In a variable vacuum capacitor, thin moving cups slide between fixed ones with 0.4 mm gaps, and this bearing keeps them centred by running on a fixed, ground alumina pin of 5.98 mm diameter. It sits in an 8 mm bore that opens at the lower face of the moving copper hub; the pin reaches 20.5 mm past that face with the cups fully meshed, but only 4 mm after the 16.5 mm stroke that parts them. The hub's stem also runs in a guide with 0.03 mm play, which begins 44 to 60 mm above the same face, and the bearing must survive an 820 °C vacuum furnace and then 50,000 full strokes in high vacuum without lubricant, at 2,000 pieces a year.

Oil is ruled out by the vacuum, so the bearing has to run dry on alumina. I choose phosphor bronze. Brass would also turn easily, but its zinc would boil off in the furnace.

The bore is 6 mm, which gives 0.02 mm of play on the pin and takes little from the 0.4 mm gap. The outside is 7.96 mm, leaving 0.02 mm a side for braze. The bush could settle off centre by that much, so it is turned with a small bore and reamed true to the cups once it is brazed in.

It is 5 mm long. With the cups apart only 4 mm of pin reaches in, so more length would add no hold there. A short bush also lets the stem swing more than 0.15 mm at the upper guide, so the two bearings don't fight over its angle.

The bore's mouth is chamfered to find the pin. Dry wear over 50,000 strokes is still to be tested.

The model, in CadQuery:

```python
"""Pin bush."""

import cadquery as cq

BRAZE_GAP = 0.04  # on the diameter of a spigot
EDGE = 0.3  # broken edges and lead-ins
PIN_D = 6
PIN_BUSH_D, PIN_BUSH_L = 8, 5

bush = (
    cq.Workplane("XY")
    .circle((PIN_BUSH_D - BRAZE_GAP) / 2)
    .circle(PIN_D / 2)
    .extrude(PIN_BUSH_L)
)

# the bore at the bottom, the outside at the top
bush = bush.faces("<Z").edges(cq.selectors.RadiusNthSelector(0)).chamfer(EDGE)
bush = bush.faces(">Z").edges(cq.selectors.RadiusNthSelector(-1)).chamfer(EDGE)

result = bush
```
